The open side of a small vane-type oil pump has to be closed. Positions are (x, y) in mm from the pump's shaft, y up.

- Pump body: flat iron face, x ±28 and y −43 to 29, corners rounded to 10 mm. Its chamber, 23 mm wide about (0, 1.95), and its oil channels are open toward the cover.
- Pressure in the chamber: 1.8 bar.
- The rotor's ground end turns 0.1 mm from the cover at 1,440 rpm. This gap decides the leakage, so the cover must stay flat.
- Screws: M4, through the body at (−12, 20) and (10, −34).
- Strainer: a 14 mm disc lies in the body at (−16, −22). Oil must reach it freely, and it must not fall out.
- The whole pump sits in mineral oil at an estimated 70 °C.
- Quantity: 3,000 a year.

Flatness matters more than strength. The oil pushes with 0.18 × 415 = 75 N, and only two screws, 58 mm apart, hold the cover.

At 3.8 mm thick and 56 mm wide, a steel plate bows by 75 × 58³ / (48 × 206,000 × 256) = 0.006 mm, little beside the 0.1 mm gap. At 2 mm it would bow seven times as much, 0.04 mm, and the screw heads could not be sunk in it.

The part is flat, so it is laser cut from mild steel sheet, with no tool to pay for. It lies in oil and needs no coating. The side toward the rotor is ground, because rolled sheet isn't flat enough for such a gap.

The outline follows the body and closes all its channels. An 11 mm hole lets the oil in, and its edge overlaps the 14 mm strainer by 1.5 mm all round, which keeps the disc in place. The screw holes are 4.5 mm, countersunk to 9 mm.

The model, in build123d:

```python
"""Oil pump cover."""

from build123d import *

COVER_T = 3.8
OIL_INTAKE = (-16, -22)
COVER_SCREWS = [(-12, 20), (10, -34)]
COVER_SINK = 9


def on(z, *points):
    return [(x, y, z) for x, y in points]


def slab(x0, x1, y0, y1, r):
    """A rounded rectangle by its edges, in the sketch being built."""
    with Locations(((x0 + x1) / 2, (y0 + y1) / 2)):
        RectangleRounded(abs(x1 - x0), y1 - y0, r)


def pump_outline():
    with BuildSketch() as outline:
        slab(-28, 28, -43, 29, 10)
    return outline.sketch


def cover_blank():
    with BuildSketch() as blank:
        add(pump_outline())
        with Locations(OIL_INTAKE):
            Circle(5.5, mode=Mode.SUBTRACT)
    return blank.sketch


with BuildPart() as part:
    extrude(cover_blank(), COVER_T)
    with Locations(*on(COVER_T, *COVER_SCREWS)):
        CounterSinkHole(2.25, COVER_SINK / 2, counter_sink_angle=90)

result = part.part
```
